Please design the wing of a 45 g toy airplane that flies at 6 m/s and turns at 2 g. Stations are mm behind the fuselage nose, heights mm above its belly.

The fuselage has a flat seat about 30 mm wide, stations 70 to 134, 37.5 high in front, falling 3° aft. A well 23.5 wide opens the seat from station 70 to 116, down to height 22.4, and takes the motor leads. From it a slot 16.3 wide reaches forward to station 60.7, ceiling at 33.7. A central screw at station 126 has a 4.4 mm sleeve with a 6.6 × 1.2 mm flange, top at 39.2.

Two motor sleeves hang underneath, 55.5 each side, axes at height 38. Their feet, 14 wide, stations 71 to 85, lie 5.4 above the axis and may lean with your wing. Each foot's slit widens from 1.2 to 3.6 mm over its top 1.2 mm. Two 0.8 mm leads a side run inboard along station 85.6. Span under 420 mm; 100,000 a year.

Low mass and slow flight call for bead foam, steam-moulded in a tool that parts along the middle of the aerofoil.

The span is 380 mm, the chord 64 mm to 87 mm out, then tapering to 45 mm. The section is up to 4.2 mm thick over most of the span and cambered for lift at 6 m/s. At 2 g the root carries 0.44 N × 71 mm = 31 N·mm, or 0.18 MPa on a plain 64 × 4 mm section, near this foam's limit. Dihedral of 7.5° makes it right itself.

A tongue 16 × 9 × 4.5 mm bears up against the slot's ceiling, so one screw behind is enough. A flat sole fills the camber over the seat, with a groove 2.6 mm wide for the leads. Flat seats take the motor feet, and a foam ridge in each slit's V sets the thrust line. Fairings stand behind the motors. Flap lines are for looks.

CAD program (CadQuery, mm):

```python
"""Wing."""

import math
import cadquery as cq


def tan(degrees):
    return math.tan(math.radians(degrees))


SIDES = (1, -1)  # left, right
WALL = 1.2  # of the ABS mouldings
DRAFT = 0.7
FOAM_DRAFT = 2
SHUT_OFF = 3  # where steel shuts on steel
GLUE = 0.1
STUB = 0.6  # room in the foam for what is left of a gate
ROOT_LE, ROOT_TE = 70, 134
KINK_X = 87
TIP_X, TIP_LE, TIP_TE = 183, 76.2, 121.3  # where the tip's rounding begins
CENTRE_X, CENTRE_STEP = 17, 1.5
SEAT_Z = 37.5
INCIDENCE = 3
DIHEDRAL = 7.5
SOLE = 0.3  # the flat seat lies this far under the aerofoil's ends
CENTRE_RAISED, TIP_CAMBER = 0.6, 0.7
AEROFOIL = [(0, 1.6, 3.2), (0.08, 2.45, 3.8), (0.2, 3.45, 4.2), (0.38, 4.05, 4.2), (0.6, 3.75, 3.8), (0.8, 2.85, 3.5), (1, 1.5, 3.05)]
TIP_ROUND = [(0, 0, 0, 1), (2, 0.4, 0.25, 1), (4, 1.4, 0.55, 1), (5.5, 2.9, 0.95, 0.97), (6.5, 4.8, 1.6, 0.8), (7, 7, 2.6, 0.5)]
FLAP_SHARE, FLAP_END, FLAP_GROOVE = 0.8, 172, (0.9, 0.35)  # moulded lines of flaps and ailerons
TONGUE_W, TONGUE_L, TONGUE_T, TONGUE_TOP = 16, 9, 4.5, 33.7  # as wide as a core from the belly can make its slot
KEEL_L = 8  # root of the tongue
LEAD_Y, LEAD_WAY = 85.6, (2.6, 1.7)  # the motor leads run along this station, through a groove in the sole
STEAM_D, STEAM_DEPTH, STEAM_X, STEAM_SHARES = 4, 0.15, (26, 42, 77, 98, 120, 140, 161, 179), (0.2, 0.53, 0.8)
FAIRING_Y = 86.5
FAIRING = [(7.2, 5.4, 10.4), (3, 5.2, 10), (0, 4.9, 9.3), (-2.5, 4.1, 7.6), (-4, 2.9, 5), (-4.7, 1.4, 2.3)]  # above the shaft, half width, length
BOSS_D = 4.4
WING_SCREW_Y, WING_HEAD_Z = 126, 39.2
WASHER_D = 6.6
MOTOR_X, MOTOR_Y, MOTOR_Z = 55.5, 67.7, 38
MOTOR_L = 16
HOLDER_LIP = WALL
SLIT_W, SLIT_MOUTH, SLIT_UP = 1.2, 3.6, 4.2  # lets the leads in sideways; from that height it opens to a V
MOTOR_PROUD = 0.8
HOLDER_L = MOTOR_L - MOTOR_PROUD + HOLDER_LIP
FOOT_W = 14
FOOT_UP = 5.4
FOOT_BACK = 2.5
SADDLE_W = 6


def side_view(points, width):
    """An outline of (y, z) points, carried across the airplane."""
    return cq.Workplane("YZ").polyline(points).close().extrude(width / 2, both=True)


def seat_z(y):
    return SEAT_Z - (y - ROOT_LE) * tan(INCIDENCE)


def foil(table, x, le, te, base, slope=0):
    """The middle line of an aerofoil at x as (point, thickness), between the centres of its two round edges."""
    first, last = le + table[0][2] / 2, te - table[-1][2] / 2
    line = []
    for share, high, thick in table:
        y = first + share * (last - first)
        line.append((cq.Vector(x, y, base + high - (y - le) * tan(slope)), thick))
    return line


def foil_skins(line):
    """Points of the upper and the lower skin, square to the middle line, and the line's direction at each."""
    points = [p for p, _ in line]
    ways = [(b - a).normalized() for a, b in zip(points[:1] + points, points[1:] + points[-1:])]
    offsets = [cq.Vector(1, 0, 0).cross(w) * (thick / 2) for w, (_, thick) in zip(ways, line)]
    return [p + o for p, o in zip(points, offsets)], [p - o for p, o in zip(points, offsets)], ways


def foil_section(line):
    """Two skins, closed by a half round at each edge."""
    top, bottom, ways = foil_skins(line)
    first, last = line[0][0], line[-1][0]
    chord = (last - first).Length
    shares = [round((p.y - first.y) / (last.y - first.y), 6) for p, _ in line]
    upper, lower = (
        cq.Edge.makeSpline(skin, tangents=[ways[0] * chord, ways[-1] * chord], parameters=shares, scale=False)
        for skin in (top, bottom)
    )
    nose = first - ways[0] * (line[0][1] / 2)
    tail = last + ways[-1] * (line[-1][1] / 2)
    return cq.Wire.assembleEdges([
        upper,
        cq.Edge.makeThreePointArc(top[-1], tail, bottom[-1]),
        lower,
        cq.Edge.makeThreePointArc(bottom[0], nose, top[0]),
    ])


def wing_rise(x):
    return max(abs(x) - CENTRE_X - CENTRE_STEP, 0) * tan(DIHEDRAL)


def wing_foil(x, le=ROOT_LE, te=ROOT_TE, raised=0, camber=1, thin=1):
    edge = AEROFOIL[0][1]
    table = [(share, edge + camber * (high - edge) + raised / 2, thin * thick + raised) for share, high, thick in AEROFOIL]
    return foil(table, x, le, te, seat_z(le) + SOLE + wing_rise(x), INCIDENCE)


def wing_foils(side):
    """Sections of one half from the middle out: those of the straight panels, and those of the tip."""
    panels = [wing_foil(side * CENTRE_X, raised=CENTRE_RAISED), wing_foil(side * (CENTRE_X + CENTRE_STEP)), wing_foil(side * KINK_X)]
    tip = [wing_foil(side * (TIP_X + out), TIP_LE + back, TIP_TE - ahead, camber=TIP_CAMBER, thin=thin) for out, back, ahead, thin in TIP_ROUND]
    return panels + tip[:1], tip


def lifting_surface():
    """Straight panels from tip to tip, and the two rounded tips."""
    (left, left_tip), (right, right_tip) = wing_foils(1), wing_foils(-1)
    return [cq.Solid.makeLoft([foil_section(f) for f in right[::-1] + left], True),
            *(cq.Solid.makeLoft([foil_section(f) for f in tip]) for tip in (left_tip, right_tip))]


def nacelle(side):
    """Place of a motor's front face: its shaft points forward, and its holder's foot leans with the wing."""
    return (
        cq.Location((side * MOTOR_X, MOTOR_Y, MOTOR_Z))
        * cq.Location((0, 0, 0), (0, 1, 0), -side * DIHEDRAL)
        * cq.Location((0, 0, 0), (1, 0, 0), 90)
    )


def keel_block(points):
    """An outline of (y, z) points, as wide as the tongue at its top face, with sides that lean out above it."""
    section = [(side * (TONGUE_W / 2 + up * tan(SHUT_OFF)), TONGUE_TOP + up) for side, up in ((1, -6), (1, 12), (-1, 12), (-1, -6))]
    return side_view(points, 2 * TONGUE_W).intersect(cq.Workplane("XZ").polyline(section).close().extrude(-ROOT_TE))


def flap_lines(side):
    """Shallow round grooves on top of one half: along the flap and the aileron, and across at the aileron's outer end."""
    root, kink, tip = (foil_skins(line)[0] for line in wing_foils(side)[0][1:])
    k = [row[0] for row in AEROFOIL].index(FLAP_SHARE)
    end = [a + (b - a) * ((FLAP_END - KINK_X) / (TIP_X - KINK_X)) for a, b in zip(kink, tip)]
    radius, depth = FLAP_GROOVE
    lift, aside, aft = cq.Vector(0, 0, radius - depth), cq.Vector(side * 0.8, 0, 0.08), (end[-1] - end[k]) * 0.2
    runs = [(root[k] + aside, kink[k] - aside), (kink[k] + aside, end[k] - aside * 1.5), (end[k], end[-1] + aft)]
    return [cq.Solid.makeCylinder(radius, (b - a).Length, a + lift, b - a) for a, b in runs]


def steam_marks(panels):
    """Shallow round marks that follow the wing's underside."""
    spots = []
    for x in STEAM_X:
        out = max(x - KINK_X, 0) / (TIP_X - KINK_X)
        le, te = ROOT_LE + out * (TIP_LE - ROOT_LE), ROOT_TE + out * (TIP_TE - ROOT_TE)
        spots += [(side * x, le + share * (te - le)) for side in SIDES for share in STEAM_SHARES]
    marks = [
        cq.Solid.makeCylinder(STEAM_D / 2, 6, cq.Vector(x, y, seat_z(y) + wing_rise(x) + AEROFOIL[2][1] - 6))
        for x, y in spots
    ]
    return cq.Workplane(obj=cq.Compound.makeCompound(marks)).cut(panels.translate(cq.Vector(0, 0, STEAM_DEPTH)))


def motor_fairing(side):
    sections = [
        cq.Wire.makeEllipse(length, half, cq.Vector(side * MOTOR_X, FAIRING_Y, MOTOR_Z + up), cq.Vector(0, 0, 1), cq.Vector(0, -1, 0))
        for up, half, length in FAIRING
    ]
    front = cq.Plane(origin=(side * MOTOR_X, FAIRING_Y, MOTOR_Z + FOOT_UP), xDir=(1, 0, 0), normal=(0, 1, tan(FOAM_DRAFT)))
    rear_half = cq.Workplane(front).box(40, 60, 40, centered=(True, True, False))
    return cq.Workplane(obj=cq.Solid.makeLoft(sections)).intersect(rear_half)


def holder_key():
    """A ridge of foam in the V of a holder's slit, which sets the thrust line."""
    return (
        cq.Workplane("XY", origin=(0, SLIT_UP, -HOLDER_L))
        .box(SADDLE_W, 2 * (FOOT_UP - SLIT_UP), HOLDER_L - FOOT_BACK - 1, centered=(True, False, False))
        .intersect(holder_slit())
    )


def make_wing():
    panels, left_tip, right_tip = lifting_surface()
    wing = cq.Workplane(obj=panels).union(left_tip).union(right_tip)
    wing = wing.cut(steam_marks(panels))
    camber = [(p.y, p.z) for p, _ in wing_foil(0)]
    wing = wing.union(side_view(camber + [(y, seat_z(y)) for y in (ROOT_TE - 2, ROOT_LE + 2)], 2 * CENTRE_X - 1))  # flat sole
    wing = wing.cut(
        cq.Workplane("XY", origin=(0, LEAD_Y, seat_z(LEAD_Y)))
        .box(2 * CENTRE_X + 1, LEAD_WAY[0], 2 * LEAD_WAY[1] - 0.3)
    )
    for side in SIDES:
        for groove in flap_lines(side):
            wing = wing.cut(groove)
        wing = wing.union(motor_fairing(side))
        seat = (  # flat seat of the holder's foot
            cq.Workplane("XY", origin=(0, FOOT_UP - 3, -MOTOR_PROUD - HOLDER_L - GLUE))
            .box(FOOT_W + 2 * STUB, 3, HOLDER_L, centered=(True, False, False))
        )
        wing = wing.cut(seat.val().moved(nacelle(side)))
        wing = wing.union(holder_key().val().moved(nacelle(side) * cq.Location((0, 0, -MOTOR_PROUD))))
    tip, foot, top = ROOT_LE - TONGUE_L, TONGUE_TOP - TONGUE_T, SEAT_Z + SOLE + 2
    wing = wing.union(keel_block([(tip, TONGUE_TOP), (tip + 0.5, foot), (ROOT_LE + KEEL_L, foot), (ROOT_LE + KEEL_L + 2, top), (ROOT_LE + 0.5, top), (ROOT_LE + 0.2, TONGUE_TOP)]))
    screw = cq.Workplane("XY", origin=(0, WING_SCREW_Y, WING_HEAD_Z - WALL))
    wing = wing.cut(screw.circle(WASHER_D / 2 + STUB).extrude(4))
    return wing.cut(screw.circle(BOSS_D / 2 + GLUE).extrude(5, both=True, combine=False))


def holder_slit():
    """A blade of the bore's core, along the side that faces the wing: a motor goes in with its plug already on its leads."""
    flank = (SLIT_MOUTH - SLIT_W) / 2 / (FOOT_UP - SLIT_UP)

    def section(z, grow, top):
        half = [(SLIT_W / 2 + grow, 0), (SLIT_W / 2 + grow, SLIT_UP), (SLIT_W / 2 + grow + flank * (top - SLIT_UP), top)]
        points = [(x, y, z) for x, y in half] + [(-x, y, z) for x, y in half[::-1]]
        return cq.Wire.makePolygon([cq.Vector(*p) for p in points], close=True)

    top = FOOT_UP + 0.5
    return cq.Solid.makeLoft([section(-HOLDER_L, 0, top), section(0, HOLDER_L * tan(DRAFT), top + HOLDER_L * tan(SHUT_OFF))], True)


result = make_wing()
```
